Two belts run on top of a robot's wrist, where castings and tools knock against it and coolant sprays, and they need a closed cover, 1,000 a year. It stands on a flat deck, 184 mm wide, that is rounded about the tilting axis at the front and ends 345 mm behind it; M6 threads lie 66 mm to each side of the centre line, 25 mm ahead of that axis and 190 and 280 mm behind. Pulleys and screws reach 75.1 mm above the deck and 334 mm behind the axis, the rear gear sleeve's flange, 8 mm high on the deck, reaches 338 mm behind it, and the tensioning rollers up to 84 mm to one side.

Knocks rule out thin sheet, and weight at the wrist rules out iron. The cover is a sand-cast A356 hood with 5 mm walls, milled only on its joint face.

It follows the deck's outline and is 82 mm high. Inside, that leaves 1.9 mm over the highest screw, 3 mm beside the rollers, 6 mm behind the rear pulley and 2 mm behind the sleeve's flange. The rear corners are cut off by 44 mm and the top edge is rounded by 15 mm, so that there is less to strike.

Six 17 mm bosses stand inside, each tied to the wall by a 5 mm rib. Long M6 screws clamp 70 mm of boss, and their heads sit in 11 mm pockets, 12 mm deep, out of harm's way.

The part in build123d (millimetres):

```python
"""Belt cover."""

from collections import namedtuple
from types import SimpleNamespace as Sizes
from build123d import *

Cut = namedtuple("Cut", "kind note places size depth inner pitch", defaults=[0, 0])
STOCK = 3  # on the machined faces of castings
LEAD_IN = 0.5
CLEARANCE = {3: 3.4, 4: 4.5, 5: 5.5, 6: 6.6, 8: 9, 10: 11, 12: 13.5, 16: 17.5, 24: 26}
FORK = Sizes(half=92, deck=100, under=84, outer=-162, throat=-182, tail=-345, neck=220, collar=(200, 178, 12), wall=13, tip=100, access=22, seat=139, nose=-168, ledge=(-318, -280))  # ledge: under the cover's rear corners, to lever it off
BELT_COVER = Sizes(height=82, wall=5, edge=15, corner=44, screws=[(x, y) for x in (25, -190, -280) for y in (-66, 66)], boss=17, pocket=11, seat=70)


def up(z, x=0, y=0):
    return Pos(x, y, z)


def down(z, x=0, y=0):
    return Pos(x, y, z) * Rot(180, 0, 0)


def spots(at, points):
    return [at * Pos(*point) for point in points]


def point(at, *xyz):
    return (at * Pos(*xyz)).position


def way(at, *xyz):
    return point(at, *(xyz or (0, 0, 1))) - at.position


Z = Vector(0, 0, 1)
HERE = Location()
CUT = Mode.SUBTRACT
STANDING = (Align.CENTER, Align.CENTER, Align.MIN)


def disc(d, z0, z1, at=HERE, mode=Mode.ADD):
    """A round boss or hole from z0 to z1, at one place or at several."""
    with Locations(*[place * up(min(z0, z1)) for place in (at if isinstance(at, list) else [at])]):
        Cylinder(d / 2, abs(z1 - z0), align=STANDING, mode=mode)


def outline(points, radius=0, at=HERE):
    with BuildSketch(Plane(at)) as sketch:
        area = sum(a[0] * b[1] - a[1] * b[0] for a, b in zip(points, [*points[1:], points[0]]))
        Polygon(*(points if area > 0 else points[::-1]), align=None)
        if radius:
            fillet(sketch.vertices(), radius)
    return sketch.sketch


def prism(points, z0, z1, at=HERE, radius=0, mode=Mode.ADD):
    extrude(outline(points, radius, at * up(z0)), z1 - z0, dir=way(at), mode=mode)


def oblong(x0, x1, y0, y1):
    return [(x0, y0), (x1, y0), (x1, y1), (x0, y1)]


def centred(width, height):
    return oblong(-width / 2, width / 2, -height / 2, height / 2)


def spun(points, at=HERE, radius=0, mode=Mode.ADD):
    """Revolves a section of (radius, z) points, with its corners off the axis rounded."""
    with BuildSketch(Plane(at * Plane.XZ.location)) as section:
        add(outline(points))
        if radius:
            fillet([v for v in section.vertices() if v.X > 0], radius)
    revolve(section.sketch, Axis(at.position, way(at)), mode=mode)


def flat(note, places, size, height=STOCK):
    return Cut("flat", note, places, size, height)


def drilled(note, places, d, depth, pointed=False):
    return Cut("drill", note, places, d, depth, 0.3 * d * pointed)


def sunk(note, places, d, depth):
    return Cut("counterbore", note, places, d, depth)


def lead_in(note, places, d):
    return Cut("chamfer", note, places, d, 8 * LEAD_IN)


def pilot_hole(tap):
    return drilled(tap.note, tap.places, round(tap.size - tap.pitch, 1), tap.depth + 2 * tap.pitch, pointed=True)


def cutter(cut):
    """What one feature takes away."""
    with BuildPart() as tool:
        if cut.kind == "face":
            spun(oblong(cut.inner / 2, cut.size / 2, 0, cut.depth + 0.5))
        elif cut.kind == "flat":
            prism(centred(*cut.size), 0, cut.depth + 0.5, radius=10)
        elif cut.kind == "bore":
            r = cut.size / 2
            spun([(0, -cut.depth), (r, -cut.depth), (r, -LEAD_IN), (r + LEAD_IN, 0), (r + LEAD_IN, 0.3), (0, 0.3)])
        elif cut.kind == "back":
            disc(cut.size, -cut.depth - STOCK - 0.5, -cut.depth)
        elif cut.kind == "groove":
            disc(cut.size, -cut.depth, cut.pitch - cut.depth)
        elif cut.kind == "chamfer":
            spun([(cut.size / 2 - LEAD_IN, -2 * LEAD_IN), (cut.size / 2 + LEAD_IN + 0.3, 0.3), (cut.size / 2 - LEAD_IN, 0.3)])
        elif cut.kind == "keyway":
            with BuildSketch():
                SlotOverall(*cut.size)
            extrude(amount=cut.depth, both=True)
        elif cut.kind == "ream":
            add(cutter(drilled(cut.note, cut.places, cut.size, cut.depth, pointed=True)))
        elif cut.kind == "tap":
            disc(cut.size, -cut.depth, 0.3)
            add(cutter(pilot_hole(cut)))
        else:
            spun([(0, -cut.depth - cut.inner), (cut.size / 2, -cut.depth), (cut.size / 2, 0.3), (0, 0.3)])
    return tool.part


def machined(cuts):
    tools = [(cutter(cut), cut.places) for cut in cuts]
    if tools:
        add([place * tool for tool, places in tools for place in places], mode=CUT)


def belt_case_plan(z, inset=0):
    half, tail, corner = FORK.half - inset, FORK.tail + inset, BELT_COVER.corner - 0.6 * inset
    with BuildSketch(Plane.XY.offset(z)) as plan:
        with BuildLine():
            Polyline((0, half), (tail + corner, half), (tail, half - corner), (tail, corner - half), (tail + corner, -half), (0, -half))
            ThreePointArc((0, -half), (half, 0), (0, half))
        make_face()
        fillet([v for v in plan.vertices() if v.X < -1], 17 - inset)
    return plan.sketch


BELT_COVER_CUTS = [flat("joint face", [down(0, (FORK.tail + FORK.half) / 2)], (FORK.half - FORK.tail + 10, 2 * FORK.half + 10)),
                   drilled("screws", spots(down(0), BELT_COVER.screws), CLEARANCE[6], BELT_COVER.seat + 1),
                   sunk("screw heads", spots(up(BELT_COVER.height), BELT_COVER.screws), BELT_COVER.pocket, BELT_COVER.height - BELT_COVER.seat),
                   lead_in("screw heads", spots(up(BELT_COVER.height), BELT_COVER.screws), BELT_COVER.pocket)]


def belt_cover_casting():
    c = BELT_COVER
    with BuildPart() as room:
        extrude(belt_case_plan(-STOCK, c.wall), c.height + STOCK - c.wall, dir=Z)
        fillet(room.edges().group_by(Axis.Z)[-1], c.edge - c.wall)
        disc(c.boss, -STOCK, c.height, spots(HERE, c.screws), CUT)
        for x, y in c.screws:
            prism(oblong(x - c.wall / 2, x + c.wall / 2, y, 2 * y), -STOCK, c.height, mode=CUT)
    with BuildPart() as cover:
        extrude(belt_case_plan(-STOCK), c.height + STOCK, dir=Z)
        fillet(cover.edges().group_by(Axis.Z)[-1], c.edge)
        add(room.part, mode=CUT)
    return cover.part


blank = belt_cover_casting()
cuts = BELT_COVER_CUTS

with BuildPart() as piece:
    add(blank)
    machined(cuts)

result = piece.part
```
